- The threshold under a pair of door leaves at the end of an outdoor kiosk. It seats the lower run of the door seal, keeps rain out and receives a door bolt.
- Measured from the doorway's middle, the wall's outer face and the ground.
- It stands on the skid's flange, at height 100, which reaches 50 mm inward.
- The door frame's uprights face each other 603 either side of the middle.
- Floor plates start 34 inward.
- The shut leaves are flush with the wall and 25 deep; their lower edge is at 125.
- The seal, 16 high and 7 thick, runs behind the leaves' rims from height 123 to 139 and is pressed by 2.
- The bolt, 10 in diameter, comes down 16 left of the middle and 15 inward, to height 108.
- Each kiosk has two such doorways, and 40 kiosks are built a year: 80 pieces.

Rain that runs down behind the leaves must find a step it can't climb. So the sheet goes up from the skid at the wall's face, inward under the leaves, then up again behind them. Two mm DC01 with two straight bends needs only laser and press brake, but for one hole that is drilled out later, and it is painted after welding.

The level part lies at 120, which leaves 5 mm under the leaves. The rear upstand rises 22 above it, to 142. This holds the water back and covers the whole 16 mm seal. Its front is 30 deep: 25 for the leaf and 7 for the seal, less 2 of squeeze.

The front apron raises the level part off the skid, and the door bolt needs that room. Its tip enters a tube of 12 bore, with 1 mm all round, and ends 8 above the flange.

A plain 12 mm hole for the bolt would let rain in. It lies in front of the seal, so water would drip through it onto the flange behind the apron, find no way out, and once it stood 4 deep run over the floor plates into the room. So the hole is 16.5, for a tube 16 x 2, 30 long. The tube starts flush with the level part, keeps the bore of 12 for the bolt, and passes through a like hole in the skid's flange, under which it stands out 5 and is open to the outside. It is welded all round, to the sill from above and to the flange from below.

The hole's edge is only about 2 from the front bend, and bending would pull it out of round. So the laser cuts it at 12, and it is drilled out to 16.5 in one pass with the flange, once the door frame is welded in. That also lines the two holes up. The tube and the flange's hole are asked of the housing's designer.

The sill is 1206 long, so it fills the space between the two uprights.

CAD program (build123d, mm):

```python
"""End sill."""

from itertools import pairwise
from build123d import *

CUT = Mode.SUBTRACT
X, Y, Z = Vector(1, 0, 0), Vector(0, 1, 0), Vector(0, 0, 1)
SHEET = 2
BEND = {1.2: 1.5, 2: 2.5, 3: 4, 4: 5}  # inside radius by thickness
SKID_H = 100
WALL_D, LEDGE = 32, 22  # the sill's depth, and the rear upstand's height above the level part
END_HINGE = 600
GAP = 3
SILL = 120
DOOR_BOLT_X = 16
DOOR_BOLT_Y = 15
DOOR_BOLT_HOLE = 16.5  # for a tube 16 x 2, which takes the bolt and leads rain out under the skid's flange; cut at 12, and drilled out with the flange


def pins(d, axis, points, span, mode=Mode.ADD):
    """Cylinders along X, Y or Z over span; points are the other two coordinates, in x, y, z order."""
    k = [X, Y, Z].index(axis)
    with Locations(*[Plane((*p[:k], sum(span) / 2, *p[k:]), z_dir=axis).location for p in points]):
        Cylinder(d / 2, abs(span[1] - span[0]), mode=mode)


def holes(d, axis, points, span=(-3000, 3000)):
    pins(d, axis, points, span, CUT)


def strip(plane, points, t=SHEET, r=None):
    """The section of bent sheet: points run along one face, the metal lies to their left, r is the inside radius, or one for each bend."""
    radii = r if isinstance(r, list) else [r or BEND[t]] * len(points)
    near = [Vector(*p) for p in points]
    ways = [(b - a).normalized() for a, b in pairwise(near)]
    lefts = [Vector(-way.Y, way.X) for way in ways]
    far = [p + (a + b) * (t / (1 + a.dot(b))) for p, a, b in zip(near, lefts[:1] + lefts, lefts + lefts[-1:])]
    with BuildSketch(plane) as sketch:
        Polygon(*[(p.X, p.Y) for p in near + far[::-1]], align=None)
        for k, (a, b) in enumerate(pairwise(ways), 1):
            inner, outer = (far[k], near[k]) if a.cross(b).Z > 0 else (near[k], far[k])
            fillet(sketch.vertices().sort_by_distance(inner)[0], radii[k - 1])
            fillet(sketch.vertices().sort_by_distance(outer)[0], radii[k - 1] + t)
    return sketch.sketch


hinge = END_HINGE

with BuildPart() as part:
    section = strip(Plane.YZ, [(WALL_D - SHEET, SILL + LEDGE), (WALL_D - SHEET, SILL), (0, SILL), (0, SKID_H)])
    extrude(section, hinge + GAP, both=True)
    holes(DOOR_BOLT_HOLE, Z, [(-DOOR_BOLT_X, DOOR_BOLT_Y)])

result = part.part
```
